A load disc turns freely on top of a skate, guided by a pin that points down through the deck. Nothing yet stops the disc from lifting off. This part does that from below.

- Pin: Ø43.84, its flat lower end 0.5 mm below the bush housing. It has two M8 threads, 26 mm apart and 15 mm deep.
- Bush in the housing: Ø44 inside, Ø50 outside. The housing's lower face is flat from Ø51 to Ø79.
- The part turns with the pin and must not rub in normal use.
- Worst case: someone hoists by the disc, and the whole skate, about 160 kg, hangs on it.
- Fitted from below, through an open bay.
- Damp air, some grease. 300 a year.

A plain round plate is enough: a disc of 5 mm S355, laser-cut, tumbled and zinc-plated.

The diameter is 55. It has to reach past the bush, so that a lift bears on the steel housing and does not push the bush out. Beyond the housing's inner edge at Ø51 that leaves 2 mm of overlap all round.

In a lift the plate hangs on its screws, and the housing presses its rim down with 1.6 kN. Half of that acts about 17 mm from the line through the two screws, where 37 mm of steel is left between and beside the holes: roughly 90 MPa.

Two 9 mm holes, 26 mm apart, take M8 screws into the pin. Two screws also make the disc turn with the pin, so a rub cannot unscrew it as it could a single central bolt. The pin's end already stands 0.5 mm below the housing, so the face stays flat and needs no step for running clearance.

The model, in CadQuery:

```python
"""Retainer."""

import cadquery as cq

RETAINER_D = 55
RETAINER_T = 5
RETAINER_PITCH = 26
CLEAR = {3: 3.4, 4: 4.5, 5: 5.5, 6: 6.6, 8: 9, 10: 11}

result = (
    cq.Workplane("XY")
    .circle(RETAINER_D / 2)
    .extrude(RETAINER_T)
    .faces(">Z")
    .workplane(origin=(0, 0, RETAINER_T))
    .pushPoints([(RETAINER_PITCH / 2, 0), (-RETAINER_PITCH / 2, 0)])
    .hole(CLEAR[8])
)
```
